End block, 800 a year: it takes a ball screw's thrust, 15 kN either way and 17 in a stall, and carries the motor. x across, y up from the base, z outward from the frame's end.

- Frame: M8 at (±92.5, 91.5), (±56.5, 9); fixed 5 mm dowels at (±95, 39), standing out 12, whose distance scatters by up to 0.09. The reference rail lies on the −x side. Cover: M5 at (±39, 91.5).
- Bearing 52 × 28 on axis (0, 56), inner face at z −3. Ring M56 × 1.5, 12 wide, clamps it with 17 kN; its thread starts 3 from the bearing.
- Locknut screws at z 30 need a key from outside.
- Motor face at z 40: pilot 65, four M8 on 80.
- Two strip deflectors, 33 × 79.6 × 26.5 deep, at (±65, 56), with M4 ears 3 thick, ±21.5 from centre. Each is pushed out through a 10 mm hole, which a plug with a head 12 × 1.5 closes.
- Buffers: M6 studs, 18 long, at (±42.5, 73).
- Keep clear: bed nuts at x ±89 below y 11; side clamps beyond x 89, y 20 to 29.

The bearing must find its line unadjusted. Chips and oil mist.

Bearing, motor and dowels must agree, so the block is milled from 6061-T6 plate and the seat, ring thread and pilot are turned in one chucking. The dowel holes are then set out from that seat. One is round; the other is a slot 6 mm long that absorbs the scatter in the pins' distance.

The bearing starts inside the frame, so its shoulder sits in a 68 mm boss that reaches 15 mm in. The shoulder is 12 mm thick, with an R2 undercut at its root. There the boss is a ring of 55 to 68 mm. It always bears the threaded ring's 17 kN, and a stall adds at most 17 more: 34,000 / 1,256 mm² = 27 MPa of pull. Bending adds to it, to an estimated 180 MPa, where 6061-T6 yields at about 240; still to be tested.

An M5 hole from below at z 30 lets the key reach the locknut, and afterwards takes the set screw that secures the ring. Pockets 27 mm deep hold the deflectors. Below y 33 the outline draws in to x ±88 and less, which leaves nuts and clamps their way.

The part in build123d (millimetres):

```python
"""Drive block. In AXIS_Z, TRACK_Y and the BLOCK_ names, Y means across and Z up, which are x and y here."""

import math
from build123d import *

WIDTH = 200
TOP = 98
SIDE = WIDTH / 2
AXIS_Z = 56  # ball screw
TRACK_Y = 65  # strip deflectors
LEAD_IN = 0.5  # mouths of bores
PITCH = {4: 0.7, 5: 0.8, 6: 1.0, 8: 1.25}
CORE = {4: 3.3, 5: 4.2, 6: 5.0, 8: 6.8}
CLEAR = {4: 4.5, 5: 5.5, 6: 6.6, 8: 9.0}
CORNER_SCREWS = [(92.5, 91.5), (56.5, 9)]
DOWEL_AT, DOWEL_ACCESS = (95, 39), 6.5
DOWEL_D = 5
DOWEL_LAND, DOWEL_LEAD_IN, DOWEL_SLOT_L = 8, 0.3, 6  # the dowel on the reference rail's side has a round hole and the other a slot of its width, which takes up the error in their distance
SLIP = 0.01
EAR_PITCH, EAR_W, EAR_T = 43, 12, 3
COVER_SCREW = (39, 91.5)
DRIVE_T = 40
DRIVE_FAR = -1
BLOCK_BASE_Z, BLOCK_BASE_Y, BLOCK_EDGE = 1, 65, 0.6
BLOCK_WAIST_Y, BLOCK_WAIST_Z = 88, (15.5, 33)  # leaves the frame's grooves and base slots open
NOTCH_R, NOTCH_DEPTH = 8.5, 8
COVER_SINK_D, COVER_SINK = 10, 5
PLUG_AT = (72.5, 55)
PLUG_SINK_D = 13
PLUG_D = 10
PLUG_HEAD_T = 1.5
POCKET_W, POCKET_H, POCKET_DEPTH, POCKET_R = 33.4, 80, 27, 4.5  # for a deflector
EAR_PLAY, EAR_THREAD = 0.4, 9
BUFFER_AT = (42.5, 73)
BUFFER_THREAD = 20
BOSS_D, BOSS_H, ABUT_D, ABUT_T = 68, 15, 43, 12  # fixed bearing's shoulder
UNDERCUT_R, UNDERCUT_DEPTH, UNDERCUT_L = 2, 1.5, 5  # rounds that shoulder's root
PILOT_D, PILOT_DEPTH, MOTOR_PCD, MOTOR_THREAD = 65, 3, 80, 16  # motor face: pilot H7 and 4 x M8
SET_SINK = 12  # clearance before the set screws' threads
FIXED_D, FIXED_W = 52, 28  # ZKLN 2052
LOCKNUT_W = 10
RING_D = 56
RELIEF_D = 56.4
RING_NOSE = 3
FIXED_Z = ABUT_T - BOSS_H  # fixed bearing, from the block's joint face
RING_Z = FIXED_Z + FIXED_W
RING_SET_Z = RING_Z + LOCKNUT_W / 2  # until the ring goes in, a key reaches the locknut's locking screws through this hole
DOWN = (Align.CENTER, Align.CENTER, Align.MAX)
SIGNS = (-1, 1)


def mirrored(half):
    """A whole outline from its right half, which runs from the bottom to the top."""
    return [*half, *[(-u, v) for u, v in reversed(half)]]


def both_sides(*points):
    return [(s * u, v) for u, v in points for s in SIGNS]


def four_on_circle(d):
    reach = d / 2 * math.cos(math.radians(45))
    return [(x * reach, y * reach) for x, y in ((1, 1), (-1, 1), (-1, -1), (1, -1))]


def hole(d, depth):
    """A hole down from each current location."""
    Cylinder(d / 2, depth, align=DOWN, mode=Mode.SUBTRACT)


def lead_in(d, size=LEAD_IN):
    Cone(d / 2, d / 2 + size, size, align=DOWN, mode=Mode.SUBTRACT)


def drill_depth(size, thread):
    return round(thread + 3 * PITCH[size], 1)


def tapped(size, thread):
    hole(size, thread)
    hole(CORE[size], drill_depth(size, thread))


BLOCK_HULL = mirrored([(BLOCK_BASE_Y, BLOCK_BASE_Z), (BLOCK_WAIST_Y, BLOCK_WAIST_Z[0]), (SIDE, BLOCK_WAIST_Z[1]), (SIDE, TOP)])
EAR_HOLES = both_sides((TRACK_Y - EAR_PITCH / 2, AXIS_Z), (TRACK_Y + EAR_PITCH / 2, AXIS_Z))


def joint_face(points, z=0):
    return [Plane((x, y, z), x_dir=(1, 0, 0), z_dir=(0, 0, -1)) for x, y in points]


def underside(z):
    return Plane((0, BLOCK_BASE_Z, z), z_dir=(0, -1, 0))


def end_block(thick, far):
    """Outline, screw holes, and the pockets in which the strips turn. far: the way along x to the reference rail."""
    with BuildPart() as block:
        with BuildSketch():
            Polygon(*BLOCK_HULL, align=None)
        extrude(amount=thick)
        chamfer(block.faces().sort_by(Axis.Z)[-1].edges(), BLOCK_EDGE)
        with Locations(*both_sides((BLOCK_WAIST_Y + SIDE / 2, BLOCK_WAIST_Z[1]))):
            Box(SIDE, TOP, thick, align=(Align.CENTER, Align.MAX, Align.MIN), mode=Mode.SUBTRACT)
        with BuildSketch(Plane.XY.offset(thick)):
            for (x, y), rise in zip(CORNER_SCREWS, (1, -1)):
                with Locations(*both_sides((x + SIDE / 4 - NOTCH_R, y + rise * (SIDE / 4 - NOTCH_R)))):
                    RectangleRounded(SIDE / 2, SIDE / 2, NOTCH_R)
        extrude(amount=-NOTCH_DEPTH, mode=Mode.SUBTRACT)
        with BuildSketch():
            with Locations(*both_sides((TRACK_Y, AXIS_Z))):
                RectangleRounded(POCKET_W, POCKET_H, POCKET_R)
        extrude(amount=POCKET_DEPTH, mode=Mode.SUBTRACT)
        with BuildSketch():
            with Locations(*both_sides((TRACK_Y, AXIS_Z))):
                SlotCenterToCenter(EAR_PITCH, EAR_W + EAR_PLAY)
        extrude(amount=EAR_T, mode=Mode.SUBTRACT)
        with Locations(*joint_face(EAR_HOLES, EAR_T)):
            tapped(4, EAR_THREAD)
        with Locations(*joint_face(both_sides(BUFFER_AT))):
            tapped(6, BUFFER_THREAD)
        with Locations(*joint_face([(far * DOWEL_AT[0], DOWEL_AT[1])])):
            hole(DOWEL_D + SLIP, DOWEL_LAND)
            lead_in(DOWEL_D, DOWEL_LEAD_IN)
        for wider, depth, taper in ((0, DOWEL_LAND, 0), (2 * DOWEL_LEAD_IN, DOWEL_LEAD_IN, 45)):
            with BuildSketch(Plane((-far * DOWEL_AT[0], DOWEL_AT[1], 0))):
                SlotOverall(DOWEL_SLOT_L + wider, DOWEL_D + SLIP + wider)
            extrude(amount=depth, taper=taper, mode=Mode.SUBTRACT)
        with Locations((0, 0, thick)):
            with Locations(*both_sides(*CORNER_SCREWS)):
                hole(CLEAR[8], thick)
            with Locations(*both_sides(COVER_SCREW)):
                hole(CLEAR[5], thick)
                hole(COVER_SINK_D, COVER_SINK)
            with Locations(*both_sides(DOWEL_AT)):
                hole(DOWEL_ACCESS, thick - DOWEL_LAND)
            with Locations(*both_sides(PLUG_AT)):
                hole(PLUG_D, thick - POCKET_DEPTH)
                hole(PLUG_SINK_D, PLUG_HEAD_T)
    return block.part


with BuildPart() as block:
    add(end_block(DRIVE_T, DRIVE_FAR))
    with Locations((0, AXIS_Z, 0)):
        Cylinder(BOSS_D / 2, BOSS_H, align=DOWN)
    with Locations((0, AXIS_Z, DRIVE_T)):
        hole(ABUT_D, DRIVE_T + BOSS_H)
        hole(FIXED_D, DRIVE_T - FIXED_Z)
        hole(RING_D, DRIVE_T - RING_Z)
        hole(PILOT_D, PILOT_DEPTH)
        lead_in(PILOT_D)
        with Locations(*four_on_circle(MOTOR_PCD)):
            tapped(8, MOTOR_THREAD)
    seat, root = FIXED_D / 2, FIXED_D / 2 + UNDERCUT_DEPTH
    with BuildSketch(Plane.XZ.offset(-AXIS_Z)) as undercut:
        with Locations((0, FIXED_Z)):
            Polygon((0, 0), (root, 0), (root, UNDERCUT_L), (seat, UNDERCUT_L + UNDERCUT_DEPTH), (0, UNDERCUT_L + UNDERCUT_DEPTH), align=None)
        fillet(undercut.vertices().group_by(Axis.X)[-1].sort_by(Axis.Y)[0], UNDERCUT_R)
    revolve(axis=Axis((0, AXIS_Z, 0), (0, 0, 1)), mode=Mode.SUBTRACT)
    with Locations((0, AXIS_Z, RING_Z + RING_NOSE)):
        hole(RELIEF_D, RING_NOSE)
    with Locations((0, AXIS_Z, RING_Z)):
        lead_in(FIXED_D)
    with Locations(underside(RING_SET_Z)):
        hole(5, AXIS_Z - BLOCK_BASE_Z)
        hole(CLEAR[5], SET_SINK)

result = block.part
```
